This part joins a rubber suction cup to a gripper's G1/8 port (ISO 228-1, thread 7 mm deep, 15 mm spot face) and passes the vacuum through a bore of at least 2.5 mm. Take the cup's top face as datum: its neck is 12 mm outside with a 6.5 mm bore, opening to 8 mm over the top 2 mm; 3.5 mm down is a ledge, and below that a 9.6 mm recess ending 5.5 mm down. The cup must go on by hand and stay on under a 34 N pull. The spot face may lie up to 8.5 mm above the datum. Between it and this part sits a bonded sealing ring, 12.8 mm outside and 1.1 mm thick when tightened, whose flexible inner lip of 8.5 mm bore must keep it captive. A fitter tightens the joint to 3 N m with a spanner, in an oily hall; we need 50,000 a year.

Tightening loads this part far more than the 34 N pull: 3 N m gives about 1540 N in the stud. I turn it in one piece from 13 mm hexagon bar in C360 brass, which threads cleanly and needs no coating. The bar's flats take the spanner.

A 12.9 mm collar seats the sealing ring. Behind the thread, an 8.4 mm relief, 1.8 mm long, catches the ring's 8.5 mm lip; at 48 mm² it sees 32 MPa of tension. The stud's tip is chamfered to 8.3 mm, so it starts inside that lip. Thread and sealing face are cut in one chucking to keep them square.

On the cup's side, a 7 mm stem stretches the 6.5 mm neck by 8% to seal. It is 3.6 mm long, 0.1 mm more than the neck, so the ledge can drop behind the head. The head is 9.6 mm, with a square back to hold and a 40 degree lead-in to a 7.6 mm nose. The bore is 3 mm.

The part in build123d (millimetres):

```python
"""Fitting. Stud, collar, hexagon and spigot in one piece; the hexagon's underside is at z = 0."""

from math import cos, radians, tan
from build123d import *

THREAD_D = 9.728
THREAD_CREST_D = 9.62  # the middle of the standard's band: the flat crests clear the port's round roots
THREAD_MINOR_D = 8.566
THREAD_PITCH = 0.907
THREAD_ANGLE = 55
THREAD_TURNS = 6
THREAD_FLAT = THREAD_PITCH / 6
STUD_L = 6.5
TIP_CHAMFER = 0.65  # starts inside the sealing ring's lip, and leads it on
RELIEF_D = 8.4  # centres the sealing ring
RELIEF_L = 1.8  # two pitches
RUN_OUT_ANGLE = 30
BORE_D = 3
BORE_EDGE = 0.05
HEX_AF = 13
HEX_H = 5
HEX_EDGE_R = 0.2  # as the bar is drawn
HEX_CHAMFER_ANGLE = 30
COLLAR_D = 12.9
COLLAR_H = 0.5
COLLAR_EDGE_R = 0.15  # leaves the support ring its whole seat
STEM_D = 7
STEM_L = 3.6
HEAD_D = 9.6  # reaches under the middle of the neck's wall, so that a load doesn't roll the neck off
HEAD_L = 1.4
HEAD_LAND = 0.2
HEAD_LEAD_ANGLE = 40
HEAD_EDGE_R = 0.15
MOUTH_CHAMFER = 0.3
HEX_CORNER_R = HEX_AF / 2 / cos(radians(30))
SHOULDER_Z = HEX_H + COLLAR_H
TIP_Z = SHOULDER_Z + STUD_L
SPIGOT_L = STEM_L + HEAD_L
RUN_OUT = (THREAD_CREST_D - RELIEF_D) / 2 * tan(radians(RUN_OUT_ANGLE))
NOSE_D = HEAD_D - 2 * (HEAD_L - HEAD_LAND) * tan(radians(HEAD_LEAD_ANGLE))


def corner(section, r, z):
    """The corner of a half section at radius r and height z."""
    return section.vertices().sort_by_distance((r, z, 0))[0]


def thread_groove():
    """One right-hand turn of the thread's groove, rising from z = 0."""
    root_r, outer_r = THREAD_MINOR_D / 2, (THREAD_D + THREAD_FLAT) / 2
    mouth = THREAD_FLAT + 2 * (outer_r - root_r) * tan(radians(THREAD_ANGLE / 2))
    with BuildPart() as groove:
        with BuildLine() as path:
            Helix(THREAD_PITCH, THREAD_PITCH, root_r)
        with BuildSketch(Plane.XZ):
            Polygon((root_r, -THREAD_FLAT / 2), (outer_r, -mouth / 2), (outer_r, mouth / 2),
                    (root_r, THREAD_FLAT / 2), align=None)
        sweep(path=path.line, is_frenet=True)
    return groove.part


groove = thread_groove()
with BuildPart() as fitting:
    # Hexagon, its lower corners turned off
    with BuildSketch() as hexagon:
        RegularPolygon(HEX_CORNER_R, 6)
        fillet(hexagon.vertices(), HEX_EDGE_R)
    extrude(amount=HEX_H)
    with BuildSketch(Plane.XZ):
        rise = (HEX_CORNER_R - COLLAR_D / 2) * tan(radians(HEX_CHAMFER_ANGLE))
        Polygon((COLLAR_D / 2, 0), (HEX_CORNER_R, 0), (HEX_CORNER_R, rise), align=None)
    revolve(axis=Axis.Z, mode=Mode.SUBTRACT)
    # Collar
    with BuildSketch(Plane.XY.offset(HEX_H)):
        Circle(COLLAR_D / 2)
    extrude(amount=COLLAR_H)
    fillet(fitting.edges().sort_by(Axis.Z)[-1], COLLAR_EDGE_R)
    # Stud with its relief
    with BuildSketch(Plane.XZ):
        Polygon((0, SHOULDER_Z), (RELIEF_D / 2, SHOULDER_Z), (RELIEF_D / 2, SHOULDER_Z + RELIEF_L),
                (THREAD_CREST_D / 2, SHOULDER_Z + RELIEF_L + RUN_OUT), (THREAD_CREST_D / 2, TIP_Z), (0, TIP_Z),
                align=None)
    revolve(axis=Axis.Z)
    chamfer(fitting.edges().sort_by(Axis.Z)[-1], TIP_CHAMFER)
    # Spigot: a lead-in in front, and a square back that carries the load
    with BuildSketch(Plane.XZ) as spigot:
        Polygon((0, 0), (0, -SPIGOT_L), (NOSE_D / 2, -SPIGOT_L), (HEAD_D / 2, -STEM_L - HEAD_LAND),
                (HEAD_D / 2, -STEM_L), (STEM_D / 2, -STEM_L), (STEM_D / 2, 0), align=None)
        fillet(corner(spigot, HEAD_D / 2, -STEM_L), HEAD_EDGE_R)
    revolve(axis=Axis.Z)
    # Vacuum passage
    with Locations(Plane.YX.offset(SPIGOT_L)):
        CounterSinkHole(BORE_D / 2, BORE_D / 2 + MOUTH_CHAMFER, counter_sink_angle=90)
    chamfer(fitting.edges().group_by(Axis.Z)[-1].sort_by(SortBy.RADIUS)[0], BORE_EDGE)
    # Thread
    with Locations(*[(0, 0, TIP_Z - (turn + 0.5) * THREAD_PITCH) for turn in range(THREAD_TURNS)]):
        add(groove, mode=Mode.SUBTRACT)

result = fitting.part
```
